Gears on show in a toy grabber run on this see-through half-tube, which also joins handle to head and is dropped from 910 mm. Measured from its rear end, centre line and joint plane, it meets 34.2 by 16.2 mm sockets with shoulders 203 mm apart; 5.2 mm screw bosses at (20.5, 11.1) and (191.3, ±7.6); 3 mm wide gears, bored 2.7 mm and centred on the joint, at (45.3, 1.8), (67.4, −0.9), (84.2, 5.8), (102.2, 4.4), (119, −2.2), (137, −0.9), (153.7, 5.9) and (173.9, 1.8); a like-bored gear reaching 5.2 mm forward at (14, −1.8); a 2 mm axle at (28.5, −3.8); and a rear half with four 1.8 mm pins at (67.4, 12.6), (84, −7.5), (136.8, 12.6) and (153.5, −7.5). A slider's 9 mm wide tail pushes upward with 73 N near x 195, a 6.4 mm spring seats at (196.4, −9.4), and a rack slides with its underside at y −13.2; 100,000 a year.

Clear polycarbonate is chosen for the view and the drop. Injection moulding lets one piece be window, tube and gearbox, with 1.6 mm walls.

Each of these nine gears turns on a moulded 2.5 mm post, which leaves 0.2 mm in its bore. A 3.6 mm shoulder in front and the rear half's sleeve behind each leave 0.2 mm, so the end play is 0.4 mm, and three 1 mm gussets stiffen the root of each post but the rearmost. The posts run 3.7 mm past the joint so that the rear half can steady their tips. The steel axle has a blind seat in a 4.4 mm boss.

The slider's tail runs in a fork 9.5 mm wide. Its upper wall takes the 73 N, so that wall has a 6 mm buttress at each end. The lower wall doubles as one side of the spring's channel. Two props stand 0.15 mm under the rack and hold its teeth in mesh. Four 4.3 mm bosses take the other half's pins, each tied to the nearer wall.

The part in build123d (millimetres):

```python
"""Shaft front.

x is counted along the whole toy, so the shaft's rear end lies at x = 166; y is up from the centre line,
and z (a "level") is the height above the joint plane, toward the front.
"""

from math import atan2, copysign, cos, degrees, hypot, radians, sin, tan
from build123d import *

WALL = 1.6
RIB = 1.2
DRAFT = 1.0
RIB_DRAFT = 0.6
NOTCH_DRAFT = 3.0
ROOT_R = 0.4  # where a rib or boss meets its floor
LEAD_IN = 0.3
PLAY = 0.25  # at each side of a sliding part
BOSS_D, WELL_D = 5.2, 7.5
HANDLE_LENGTH = 192.5
HANDLE_SCREWS = [  # x, y, direction of the rib that ties the boss to a wall
    (18.0, 20.6, 90), (23.1, -37.3, -90), (83.5, 14.0, 75), (88.0, -6.5, 180), (159.5, 14.0, 90), (159.5, -3.0, 0), (186.5, 11.1, 90)]
ROD_D = 1.8
ROD_LEVEL = -1.8
SPRING_D = 6.4
SPRING_SEAT = 362.4
SPRING_Y = -9.4
SPRING_LEVEL = 2.9
RACK_LEVELS = (2.0, 5.0)
RACK_TOP = -9.6
RACK_ARM_BOTTOM = -13.2
RACK_PROPS, PROP_PLAY = (169.0, 178.0), 0.15  # ribs that hold the teeth in mesh
SHAFT_X, SHAFT_HALF_HEIGHT, SHAFT_HALF, SHAFT_EDGE_R = (166.0, 369.0), 17.0, 8.0, 3.4
SHAFT_PINS = [(233.4, 12.6), (250.0, -7.5), (302.8, 12.6), (319.5, -7.5)]
PIN_D, PIN_HOLE_D, PIN_LENGTH, PIN_SHOULDER_D, PIN_BOSS_D = 1.8, 2.0, 3.0, 3.0, 4.3
POST_D, POST_SHOULDER_D, SLEEVE_D, POST_ENTRY = 2.5, 3.6, 4.9, 2.0
FINS, FIN_R, FIN_T = 3, 4.4, 1.0  # gussets round each gear post but the step gear's
MODULE = 0.85
MESH_PLAY = 0.2
LARGE, MEDIUM, SMALL = 29, 23, 19
GEAR_WIDTH = 3.0
END_PLAY = 0.2
OPENINGS = 6
FIRST_GEAR_AT = (211.3, 1.8)
TRAIN = [  # teeth, direction from the gear before, angle of its openings
    (LARGE, None, 0), (MEDIUM, -7, 12), (SMALL, 22, 7), (MEDIUM, -4.7, 19),
    (SMALL, -21.2, -3), (MEDIUM, 4, -17), (SMALL, 22, -13), (LARGE, -11.5, -8)]
PINION, PINION_SHIFT, STEP_WHEEL = 12, 0.3, 22  # the pinions mesh without MESH_PLAY, at a contact ratio of 1.4
IDLER_DIRECTION, STEP_DIRECTION = 198.5, 172.0
AXLE_D = 2.0
AXLE_BOSS_D = 4.4
STEP_PINION_TOP = 5.2
HEAD_SCREWS = [(357.3, 7.6, None), (357.3, -7.6, None), (394.2, 18.0, None), (394.2, -18.0, None)]
SLIDER_LEVELS = (3.3, 6.1)
SLIDER_HALF = 4.5
BUTTRESS = 6.0  # length of the ribs that take the side thrust of the off-centre rod
LAMP_D = 3.0
LAMP_LEVEL = -4.4
LAMPS = [(358.0, 0.0, -1), (190.4, -9.6, 1), (186.0, 3.4, 1)]  # x, y, way: they shine into the shaft from the head and from the collar
WIRE_D, WIRE_LEVEL, WIRE_LANE = 0.6, -5.3, -13.3  # the far lamp's pair runs along the shaft's lower rear corner
WIRE_CLIPS, COMB_AT = (182.0, 215.0, 250.0, 285.0, 319.5, 350.0), (169.0, 4.5)


def polar(radius, angle, centre=(0, 0)):
    return centre[0] + radius * cos(radians(angle)), centre[1] + radius * sin(radians(angle))


def pitch_radius(teeth):
    """Radius at which a gear rolls on its mate; the pinions are shifted outward."""
    return MODULE * (teeth / 2 + (PINION_SHIFT if teeth == PINION else 0))


def meshed(gear, teeth, direction, opening=0):
    """The next gear of a train as (centre, teeth, angle of its first tooth)."""
    centre, mate, angle = gear
    phase = direction + 180 - (180 - (direction - angle) * mate) / teeth
    choices = [(phase + 360 * k / teeth) % 360 for k in range(teeth)]
    phase = min(choices, key=lambda a: abs((a - opening + 180 / OPENINGS) % (360 / OPENINGS) - 180 / OPENINGS))
    play = 0 if PINION in (mate, teeth) else MESH_PLAY
    return polar(pitch_radius(mate) + pitch_radius(teeth) + play, direction, centre), teeth, phase


GEARS = [(FIRST_GEAR_AT, TRAIN[0][0], TRAIN[0][2])]
for stage in TRAIN[1:]:
    GEARS.append(meshed(GEARS[-1], *stage))
IDLER = meshed(GEARS[0], PINION, IDLER_DIRECTION)
STEP_GEAR = meshed(IDLER, STEP_WHEEL, STEP_DIRECTION)
SPRING_KEEPER = SPRING_D / 2 + PLAY - SPRING_LEVEL  # tip of the rear shells' ribs behind the spring
THROUGH_SCREWS = [s for s in HANDLE_SCREWS + HEAD_SCREWS if SHAFT_X[0] < s[0] < SHAFT_X[1]]
SHAFT_FLOOR = SHAFT_HALF - WALL
ON_BASE = (Align.CENTER, Align.CENTER, Align.MIN)


def outline(corners):
    """A face through corners (x, y) or (x, y, radius), listed anticlockwise."""
    with BuildSketch() as sketch:
        Polygon(*[c[:2] for c in corners], align=None)
        for x, y, radius in (c for c in corners if len(c) > 2 and c[2]):
            fillet(sketch.vertices().sort_by_distance((x, y, 0))[0], radius)
    return sketch.face()


def rectangle(x0, x1, y0, y1, radius=0):
    return outline([(x0, y0, radius), (x1, y0, radius), (x1, y1, radius), (x0, y1, radius)])


def strip(x0, x1, y, width, radius=0):
    return rectangle(x0, x1, y - width / 2, y + width / 2, radius)


def slot(start, end, width):
    with BuildSketch() as sketch:
        with Locations(((start[0] + end[0]) / 2, (start[1] + end[1]) / 2)):
            run, rise = end[0] - start[0], end[1] - start[1]
            SlotCenterToCenter(hypot(run, rise), width, rotation=degrees(atan2(rise, run)))
    return sketch.face()


def inset(face, amount):
    with BuildSketch() as sketch:
        add(face)
        offset(amount=-amount, kind=Kind.INTERSECTION)
    return sketch.face()


def prism(face, start, end, angle=DRAFT, edge=0):
    """The face at level start, drawn to level end with draft (outward if negative), its far edge rounded."""
    way = (0, 0, 1 if end > start else -1)
    with BuildPart() as solid:
        extrude(face.moved(Pos(Z=start)), amount=abs(end - start), dir=way)
        if angle:
            draft(solid.faces().filter_by(Axis.Z, reverse=True), Plane((0, 0, start), z_dir=way), angle)
        if edge:
            fillet(solid.faces().filter_by(Axis.Z).sort_by(Axis((0, 0, 0), way))[-1].edges(), edge)
    return solid.part


def rib(face, tip, floor):
    """A rib with the face's size at its tip, which thickens toward its floor and blends into it by a foot sunk in the wall."""
    root = floor + ROOT_R / 10
    with BuildPart() as solid:
        add(prism(face, tip, root, -RIB_DRAFT))
        blend = solid.edges().group_by(Axis.Z)[-1]
        add(prism(inset(face, -2 * ROOT_R), root, root + ROOT_R, 0))
        fillet([e for e in solid.edges() if any((e @ 0.5 - b @ 0.5).length < 1e-4 for b in blend)], ROOT_R)
    return solid.part


def round_feature(at, d, start, end, angle=0.0):
    """A post, boss or hole of diameter d at level start, with draft toward level end (outward if negative)."""
    with BuildPart() as solid:
        with Locations(Plane((at[0], at[1], start), z_dir=(0, 0, 1 if end > start else -1))):
            height = abs(end - start)
            if angle:
                Cone(d / 2, d / 2 - height * tan(radians(angle)), height, align=ON_BASE)
            else:
                Cylinder(d / 2, height, align=ON_BASE)
    return solid.part


def boss(at, d, tip, floor):
    with BuildSketch() as plan:
        with Locations(at[:2]):
            Circle(d / 2)
    return rib(plan.face(), tip, floor)


def socket(at, d, mouth, floor):
    """A blind hole of diameter d, with a lead-in at its mouth."""
    with BuildPart() as hole:
        add(round_feature(at, d, mouth, floor, RIB_DRAFT))
        add(round_feature(at, d + 2 * LEAD_IN, mouth, mouth + copysign(1.5 * LEAD_IN, floor - mouth), 45))
    return hole.part


def flare(face, mouth, way=1):
    """The lead-in of a slot or fork with this plan, whose mouth is at this level and whose depth lies this way."""
    return prism(face, mouth + way * 1.5 * LEAD_IN, mouth - way * 0.05, -35)


def peg(at, d, root, tip, angle=RIB_DRAFT):
    """A pin with a lead-in at its tip."""
    with BuildPart() as solid:
        add(round_feature(at, d, root, tip, angle))
        chamfer(solid.faces().filter_by(Axis.Z).sort_by_distance((at[0], at[1], tip))[0].edges(), LEAD_IN)
    return solid.part


def shaft_body(grow=0.0, past=0.0):
    """One half of the shaft's outside, grown all round, and run on past both ends."""
    with BuildPart() as solid:
        add(prism(strip(SHAFT_X[0] - past, SHAFT_X[1] + past, 0, 2 * (SHAFT_HALF_HEIGHT + grow)), 0, SHAFT_HALF + grow))
        fillet(solid.edges().filter_by(Axis.X).group_by(Axis.Z)[-1], SHAFT_EDGE_R + grow)
    return solid.part


def shaft_holes(front):
    """Three screw bosses of handle and head pass through the shaft, and pin it in its sockets."""
    return [round_feature(at, (BOSS_D if front else WELL_D) + PLAY, SHAFT_FLOOR - 1.4, SHAFT_HALF + 1, -NOTCH_DRAFT) for at in THROUGH_SCREWS]


def wall_tie(x, y, wall, tip):
    """A cross rib in the shaft, from y toward a wall."""
    with BuildPart() as tie:
        add(rib(rectangle(x - RIB / 2, x + RIB / 2, min(y, wall), max(y, wall)), tip, SHAFT_FLOOR))
        add(shaft_body(-WALL / 3), mode=Mode.INTERSECT)
    return tie.part


def post_fins(level):
    with BuildPart() as fins:
        add([prism(slot((0, 0), polar(FIN_R + 1, 360 * k / FINS), FIN_T), level, SHAFT_FLOOR + ROOT_R, -RIB_DRAFT) for k in range(FINS)])
        with Locations((0, 0, level)):
            Cone(POST_SHOULDER_D / 2 - 0.2, FIN_R, SHAFT_FLOOR + ROOT_R - level, align=ON_BASE, mode=Mode.INTERSECT)
    return fins.part


def slider_guides():
    """A buttressed fork for the slider's tail; its lower side is one wall of the channel in which the spring is seated."""
    start, end, near, half = SPRING_SEAT - WALL, SHAFT_X[1] - 1, SLIDER_HALF + PLAY, SPRING_D / 2 + PLAY
    with BuildPart() as guides:
        add(rib(outline([(start, near), (end, near), (end, near + BUTTRESS), (end - RIB, near + BUTTRESS), (end - RIB, near + RIB),
                         (start + RIB, near + RIB), (start + RIB, near + BUTTRESS), (start, near + BUTTRESS)]), SLIDER_LEVELS[0] - 1, SHAFT_FLOOR))
        add(rib(outline([(start, SPRING_Y - half - RIB), (end, SPRING_Y - half - RIB), (end, SPRING_Y - half), (SPRING_SEAT, SPRING_Y - half),
                         (SPRING_SEAT, SPRING_Y + half), (end, SPRING_Y + half), (end, -near), (start, -near)]), 0, SHAFT_FLOOR))
        add([flare(strip(start - 1, end + 1, 0, 2 * near), level) & prism(rectangle(start - 2, end + 2, *span), -1, SHAFT_FLOOR, 0)
             for level, span in ((SLIDER_LEVELS[0] - 1, (0, 2 * near)), (0, (-2 * near, 0)))], mode=Mode.SUBTRACT)
        add(flare(strip(SPRING_SEAT, end + 1, SPRING_Y, 2 * half), 0), mode=Mode.SUBTRACT)
    return guides.part


def wire_notch(x, y, wires):
    """A notch across a rib, which grips this many wires side by side."""
    return prism(strip(x - RIB, x + RIB, y, wires * WIRE_D), WIRE_D / 2 - WIRE_LEVEL, -0.5, -RIB_DRAFT)


front = True

gear_face, lower_wall = GEAR_WIDTH / 2 + END_PLAY, WALL / 2 - SHAFT_HALF_HEIGHT
axles = [(gear[0], gear_face) for gear in GEARS] + [(STEP_GEAR[0], STEP_PINION_TOP + END_PLAY if front else gear_face)]
with BuildPart() as shell:
    add(shaft_body())
    add(shaft_body(-WALL, 2), mode=Mode.SUBTRACT)
    # Four pins line the halves up; each boss is tied to the nearer wall
    for x, y in SHAFT_PINS:
        wall = -lower_wall if y > 0 else lower_wall if front else WIRE_LANE  # the pull rod and the wires pass under the rear ones
        add([boss((x, y), PIN_BOSS_D if front else PIN_SHOULDER_D, 0, SHAFT_FLOOR), wall_tie(x, y, wall, 0)])
    # The idler's steel axle
    add(boss(IDLER[0], AXLE_BOSS_D, gear_face, SHAFT_FLOOR))
    add(socket(IDLER[0], AXLE_D + 0.12, gear_face, SHAFT_FLOOR), mode=Mode.SUBTRACT)
    if front:
        add([socket(at, PIN_HOLE_D, 0, SHAFT_FLOOR) for at in SHAFT_PINS], mode=Mode.SUBTRACT)
        # Gear posts
        add([boss(at, POST_SHOULDER_D, level, SHAFT_FLOOR) for at, level in axles])
        add([peg(at, POST_D, level, -gear_face - POST_ENTRY) for at, level in axles])
        fins = post_fins(gear_face + LEAD_IN)
        with Locations(*[gear[0] for gear in GEARS]):
            add(fins)
        # Guides for the rack, the slider and the spring
        add(rib(strip(SHAFT_X[0] + 1, HANDLE_LENGTH - 6, RACK_TOP - 1, RIB), RACK_LEVELS[1] + PLAY, SHAFT_FLOOR))
        add([wall_tie(x, RACK_ARM_BOTTOM - PROP_PLAY, lower_wall, RACK_LEVELS[0]) for x in RACK_PROPS])
        add(flare(strip(SHAFT_X[0], HANDLE_LENGTH, RACK_ARM_BOTTOM - PROP_PLAY + 1, 2), RACK_LEVELS[0]), mode=Mode.SUBTRACT)
        add(slider_guides())
    else:
        add([peg(at, PIN_D, 0, -PIN_LENGTH) for at in SHAFT_PINS])
        # Sleeves take the tips of the gear posts
        add([boss(at, SLEEVE_D, level, SHAFT_FLOOR) for at, level in axles])
        add([socket(at, POST_D + 0.1, level, SHAFT_FLOOR) for at, level in axles], mode=Mode.SUBTRACT)
        # Clips hold the wires down; the pull rod runs over their tips, and a rib closes the spring's channel
        clip_tip = ROD_D / 2 + PLAY - ROD_LEVEL
        add([wall_tie(x, WIRE_LANE + WIRE_D + RIB, lower_wall, clip_tip) for x in WIRE_CLIPS])
        add(rib(strip(COMB_AT[0] - RIB / 2, COMB_AT[0] + RIB / 2, COMB_AT[1], 2 * len(LAMPS) * WIRE_D + 2 * RIB), clip_tip, SHAFT_FLOOR))
        add([wire_notch(*COMB_AT, 2 * len(LAMPS)), *[wire_notch(x, WIRE_LANE, 2) for x in WIRE_CLIPS]], mode=Mode.SUBTRACT)
        add(rib(strip(SHAFT_X[1] - 3, SHAFT_X[1] - 1, SPRING_Y, 2 * RIB), SPRING_KEEPER, SHAFT_FLOOR))
        # Cradles for the lamps
        for x, y, way in LAMPS:
            add(rib(strip(*sorted((x + way * 1.2, x + way * 3.2)), y, LAMP_D + 2 * RIB), -LAMP_LEVEL - 0.8, SHAFT_FLOOR))
            with Locations(Plane((x, y, -LAMP_LEVEL), z_dir=(way, 0, 0))):
                Cylinder(LAMP_D / 2 + 0.03, 5, align=ON_BASE, mode=Mode.SUBTRACT)
            add(prism(strip(*sorted((x, x + way * 5)), y, LAMP_D + 0.06), -LAMP_LEVEL, 0, -5), mode=Mode.SUBTRACT)
    add(shaft_holes(front), mode=Mode.SUBTRACT)
    if not front:
        mirror(about=Plane.XY, mode=Mode.REPLACE)

result = shell.part
```
